The rotor core of a ten-pole servo motor is a stack 38 mm long, made of this sheet. It carries surface magnets and passes their flux from pole to pole.

Interfaces, from the shaft's axis:
- Shaft seat: knurled, 22.08 mm over the knurl; the core is pressed on and transmits 8.36 N m.
- Magnets: ten arcs round the rim in each of two rows, each spanning 33° with an inside radius of 20.3 mm, including 0.05 mm for adhesive. They must sit at an even 36° pitch.
- The two rows are turned 3° against each other, so each half of the stack has to be held at its own angle while it is pressed on.

The magnets give about 0.95 T over a pole 15 mm wide. This flux is steady in the core. Some 7.6 million sheets are needed a year.

Since the flux hardly changes in the core, thin sheet brings nothing here. M400-50A, 0.5 mm thick, needs 76 sheets for 38 mm. The progressive die pierces the bore and blanks the rim at separate stations; pilots line the strip up for both, so the magnets' seat runs true to the shaft.

The 22 mm bore is 0.08 mm under the knurl. At peak torque the seat carries 8.36 / 0.011 = 760 N, or 10 N a sheet.

Ten ribs, 0.9 mm wide and 0.6 mm high, stand on the 40.5 mm rim. The gap between two magnets is 1.06 mm there, so each rib spaces them with 0.08 mm to spare on either side.

Five holes of 3 mm on a 31 mm circle take the pins that set each half-stack's angle. They lie under the middles of poles, where the flux parts to either side, so little of it has to pass the 6.25 mm of steel beside a hole. Half a pole's flux crosses the full 9.25 mm between two poles and makes 0.95 x 7.5 / 9.25 = 0.77 T there, well below saturation.

CAD program (CadQuery, mm):

```python
"""Rotor lamination. Its ribs space the magnets"""

from math import cos, radians, sin
import cadquery as cq

CORE_SEAT_D = 22
POLES = 10
CORE_D = 40.5
SHEET = 0.5  # the core's flux is steady, so its sheets may be thicker than the stator's
CORE_RIB_W, CORE_RIB_H, CORE_HOLE_CIRCLE, CORE_HOLE_D, CORE_HOLES = 0.9, 0.6, 31, 3, 5


def polar(radius, angle):
    return radius * cos(radians(angle)), radius * sin(radians(angle))


def turn(point, angle):
    c, s = polar(1, angle)
    return point[0] * c - point[1] * s, point[0] * s + point[1] * c


def pattern(point, count):
    return [turn(point, 360 / count * k) for k in range(count)]


CORE_HOLE_PLACES = pattern((CORE_HOLE_CIRCLE / 2, 0), CORE_HOLES)

lamination = (
    cq.Workplane("XY")
    .circle(CORE_D / 2)
    .extrude(SHEET)
    .polarArray(CORE_D / 2, 180 / POLES, 360, POLES)
    .rect(2 * CORE_RIB_H, CORE_RIB_W)
    .extrude(SHEET)
    .pushPoints([(0, 0)])
    .circle(CORE_SEAT_D / 2)
    .cutBlind(SHEET)
    .pushPoints(CORE_HOLE_PLACES)
    .circle(CORE_HOLE_D / 2)
    .cutBlind(SHEET)
)

result = lamination
```
